Behind the front bumper of an indoor carrier, a wall must close the end from the skirt up to the fascia; we build 60 vehicles a year. Take the vehicle's centre at floor level as datum, with y forward. An upper frame bar has its top at z 341.4 and M8 threads at x ±115 and ±345, y 1,131; the fascia's tongue clamps down on it. A lower bar has its underside at z 56.9 and M8 threads at x ±180 and ±540, y 1,191; the skirt clamps up against it. A plastic plate 630 wide, from z 198 to 343, is bonded to the wall's outer face at y 1,272. A radar sensor 100 wide, from z 214 to 294, with its front at y 1,262, looks out through that plate. Castors sweep circles of 198 radius about x ±520, y 940, up to about z 200, and to z 225 when their springs are fully pressed.

The wall only closes the end and carries a light plate, so it is 1.9 mm DC01, laser-cut, with flanges bent on the brake.

The top and bottom flanges fill the gaps between the frame bars and the parts that clamp them. Each has four 9 mm holes, so the same screws hold wall, fascia and skirt.

Steel would block the radar, so a window 540 x 72 mm is cut in front of it. The bonded plate hides the window and keeps 45 mm of glued land at each side and 20 mm below.

The corners are rolled to a 45 mm outside radius. From there the wall slants back to x ±720, y 1,112, and short returns run on to y 1,000. They stop there because the castor sweeps close to that line; 9 mm remains. The returns' top edge is 205 mm above the floor, and the slanted parts rise from there to the front face.

The part in build123d (millimetres):

```python
"""Front wall. The origin is the vehicle's centre at floor level, but y points to the rear here, so the wall's face lies at y = -1272."""

from functools import cache
from math import cos, radians, sin, tan
from build123d import *

SIDES = (1, -1)
SHEET = 1.9
PLATE_10 = 9.53
PLATE_13 = 12.7
PLATE_19 = 19.05
CLEAR = {3: 3.4, 4: 4.5, 5: 5.5, 6: 6.6, 8: 9, 10: 11, 12: 13.5, 16: 17.5}  # ISO 273 medium
SEAM = 1.5  # gap between two covers
CASTOR_H = 310
BEAM_H = 101.6
BEAM_END = 1156
BEAM_Z = CASTOR_H + PLATE_19
BEAM_TOP = BEAM_Z + BEAM_H
TOW_Z = 120
TOW_WAY = 42
END_BAR = 50.8
END_RAIL_SCREWS = (-345, -115, 115, 345)
END_SILL_L, END_SILL_SCREWS = 1180, (-540, -180, 180, 540)
END_FACE = BEAM_END + PLATE_10
END_RAIL_Y, END_SILL_Y = BEAM_END - END_BAR / 2, END_FACE + END_BAR / 2
DECK_TOP = BEAM_TOP + PLATE_13
MAT_X = 739
MAT_SHOULDER = 814
CORNER_ANGLE = 17
RIM = 22
RIM_Z = DECK_TOP
SIDE_X, BAND_Z = 797, 365
BROW_Z = 366
CHEEK_LEAN = 12.5
TAIL_LEAN = 25
NOSE_TILT = 21
NOSE_BAR = 21
LIGHT_X = 400
WALL_Y, WALL_X, WALL_R = 1272, 628, 45
RETURN_X, RETURN_Y, RETURN_END, RETURN_Z = 720, 1112, 1000, 205
SKIRT_Z = 55
BEND_R = 2 * SHEET  # outside
TONGUE_Z = BROW_Z - SHEET * sin(radians(NOSE_TILT)) - (NOSE_BAR + BEND_R * tan(radians(45 - NOSE_TILT / 2))) * cos(radians(NOSE_TILT))
TAIL_SCREW = (713, 1015)
WELD_NUT_HOLE = 10.5
WINDOW_W, WINDOW_Z = 540, (218, 290)  # behind the centre plate
X, Y, Z = Vector(1, 0, 0), Vector(0, 1, 0), Vector(0, 0, 1)
ON_BASE = (Align.CENTER, Align.CENTER, Align.MIN)


def at_x(x, way=1):
    return Plane(origin=X * x, z_dir=X * way)


def at_y(y, way=1):
    return Plane(origin=Y * y, z_dir=Y * way)


def at_z(z, way=1):
    return Plane(origin=Z * z, z_dir=Z * way)


def meet(*planes):
    """The point that three planes share."""
    a, b, c = (p.z_dir for p in planes)
    da, db, dc = (p.z_dir.dot(p.origin) for p in planes)
    return (b.cross(c) * da + c.cross(a) * db + a.cross(b) * dc) / a.dot(b.cross(c))


def mitre(own, other):
    """Where a cover in its own plane ends, half a seam short of the cover in the other plane."""
    square = Plane(origin=(0, 0, 0), z_dir=own.z_dir.cross(other.z_dir))
    return Plane(origin=meet(own, other, square), z_dir=own.z_dir - other.z_dir).offset(SEAM / 2)


def folded(facets, thickness=SHEET, wide=()):
    """Bent sheet from its outer facets, each a plane and the planes round it. Two facets that name each other are joined by a bend,
    of one thickness inside, or of the outside radius that wide gives as (facet, facet, radius)."""
    def bounds_of(plane):
        return next((bounds for p, bounds in facets if p is plane), [])

    def bent(a, b):
        return any(p is a for p in bounds_of(b))

    def radius(a, b):
        return next((r for p, q, r in wide if {id(p), id(q)} == {id(a), id(b)}), 2 * thickness)

    def centre(a, b):
        way = a.z_dir.cross(b.z_dir).normalized()
        return meet(a.offset(-radius(a, b)), b.offset(-radius(a, b)), Plane(origin=(0, 0, 0), z_dir=way)), way

    def flat_end(a, b):
        return Plane(origin=centre(a, b)[0], z_dir=centre(a, b)[1].cross(a.z_dir)) if bent(a, b) else b

    def ends(a, b):
        """The two ends of the bend as facet a sees them: the point, and the bound there."""
        bounds = bounds_of(a)
        k = [p is b for p in bounds].index(True)
        return [(meet(a, flat_end(a, b), flat_end(a, p)), p) for p in (bounds[k - 1], bounds[(k + 1) % len(bounds)])]

    with BuildPart() as sheet:
        for k, (a, bounds) in enumerate(facets):
            for b in [p for p, _ in facets[:k] if bent(a, p)]:
                (origin, way), r = centre(a, b), radius(a, b)
                spans = [sorted(((point.dot(way), bound) for point, bound in ends(p, q)), key=lambda end: end[0]) for p, q in ((a, b), (b, a))]
                start, stop = max(s[0][0] for s in spans), min(s[1][0] for s in spans)
                normals = (a.z_dir, (a.z_dir + b.z_dir).normalized(), b.z_dir)
                slanted = r > 2 * thickness and all(p[1] is q[1] for p, q in zip(*spans))
                if slanted:
                    arc = Edge.make_three_point_arc(*(origin + way * (start - 2 * r) + n * r for n in normals))
                    skin = Face.extrude(arc, way * (stop - start + 4 * r))
                    for _, bound in spans[0]:
                        skin = skin.split(bound, Keep.TOP if bound.to_local_coords(skin.center()).Z > 0 else Keep.BOTTOM)
                    add(Solid.thicken(skin, thickness if skin.normal_at().dot(normals[1]) < 0 else -thickness))
                else:
                    outer, inner = ([origin + way * start + n * d for n in normals] for d in (r, r - thickness))
                    rim = [Edge.make_three_point_arc(*outer), Edge.make_line(outer[2], inner[2]), Edge.make_three_point_arc(*inner), Edge.make_line(inner[0], outer[0])]
                    extrude(Face(Wire(rim)), amount=stop - start, dir=way)
            cuts = [flat_end(a, b) for b in bounds]
            extrude(Face(Wire.make_polygon([meet(a, p, q) for p, q in zip(cuts, cuts[1:] + cuts[:1])])), amount=thickness, dir=-a.z_dir)
    return sheet.part


RIM_X = MAT_X + RIM
RIM_SHOULDER = MAT_SHOULDER + RIM * tan(radians(CORNER_ANGLE / 2))


def corner_plane(side, end):
    lean, angle = radians(CHEEK_LEAN if end < 0 else TAIL_LEAN), radians(CORNER_ANGLE)
    return Plane(origin=(side * RIM_X, end * RIM_SHOULDER, RIM_Z), z_dir=(side * cos(angle), end * sin(angle), tan(lean)))


def tail_wall_plane(side):
    edge = meet(corner_plane(side, 1), at_z(BAND_Z), at_x(side * SIDE_X))
    return Plane(origin=edge, z_dir=(side * cos(radians(CORNER_ANGLE)), sin(radians(CORNER_ANGLE)), 0)).offset(-2 * SHEET)


def end_wall(end):
    """The recessed wall with round corners; its flanges are clamped under the nose's tongue and over the skirt."""
    face, top, bottom, low = at_y(end * WALL_Y, end), at_z(TONGUE_Z), at_z(SKIRT_Z, -1), at_z(SKIRT_Z + BEND_R)
    if end < 0:
        wings = [Plane(origin=(s * WALL_X, -WALL_Y, 0), z_dir=(s * (WALL_Y - RETURN_Y), WALL_X - RETURN_X, 0)) for s in SIDES]
    else:
        wings = [tail_wall_plane(s) for s in SIDES]
    facets = [(face, [top, wings[0], bottom, wings[1]]),
              (top, [face, at_x(LIGHT_X - 5), at_y(end * (BEAM_END - END_BAR)), at_x(5 - LIGHT_X)]),
              (bottom, [face, at_x(END_SILL_L / 2), at_y(end * END_FACE), at_x(-END_SILL_L / 2)])]
    wide = [(face, wing, WALL_R) for wing in wings]
    for side, wing in zip(SIDES, wings):
        if end < 0:
            back = at_x(side * RETURN_X, side)
            slope = Plane(origin=(0, -RETURN_Y, RETURN_Z), z_dir=(0, TONGUE_Z - BEND_R - RETURN_Z, WALL_Y - WALL_R / 2 - RETURN_Y))
            facets += [(wing, [slope, back, low, face]), (back, [at_z(RETURN_Z), at_y(-RETURN_END), low, wing])]
        else:
            foot = at_z(SKIRT_Z, -1)
            facets += [(wing, [at_z(BAND_Z - SEAM), mitre(wing, at_x(side * SIDE_X, side)), foot, face]),
                       (foot, [wing, at_y(TAIL_SCREW[1] - 60), wing.offset(-34), at_y(TAIL_SCREW[1] + 60)])]
    with BuildPart() as wall:
        add(folded(facets, wide=wide))
        with Locations(*[(x, end * END_RAIL_Y, TONGUE_Z - SHEET) for x in END_RAIL_SCREWS], *[(x, end * END_SILL_Y, SKIRT_Z) for x in END_SILL_SCREWS]):
            Cylinder(CLEAR[8] / 2, SHEET, align=ON_BASE, mode=Mode.SUBTRACT)
        if end > 0:
            with Locations(*[(s * TAIL_SCREW[0], TAIL_SCREW[1], SKIRT_Z) for s in SIDES]):
                Cylinder(WELD_NUT_HOLE / 2, SHEET, align=ON_BASE, mode=Mode.SUBTRACT)
        with BuildSketch(Plane.XZ.offset(-end * WALL_Y)):  # the scanner's opening
            with Locations((0, sum(WINDOW_Z) / 2)):
                RectangleRounded(WINDOW_W, WINDOW_Z[1] - WINDOW_Z[0], 20)
            if end > 0:
                with Locations((0, TOW_Z)):
                    Circle(TOW_WAY / 2)
        extrude(amount=SHEET, both=True, mode=Mode.SUBTRACT)
    return wall.part


@cache
def make_front_wall():
    return end_wall(-1)


result = make_front_wall()
```
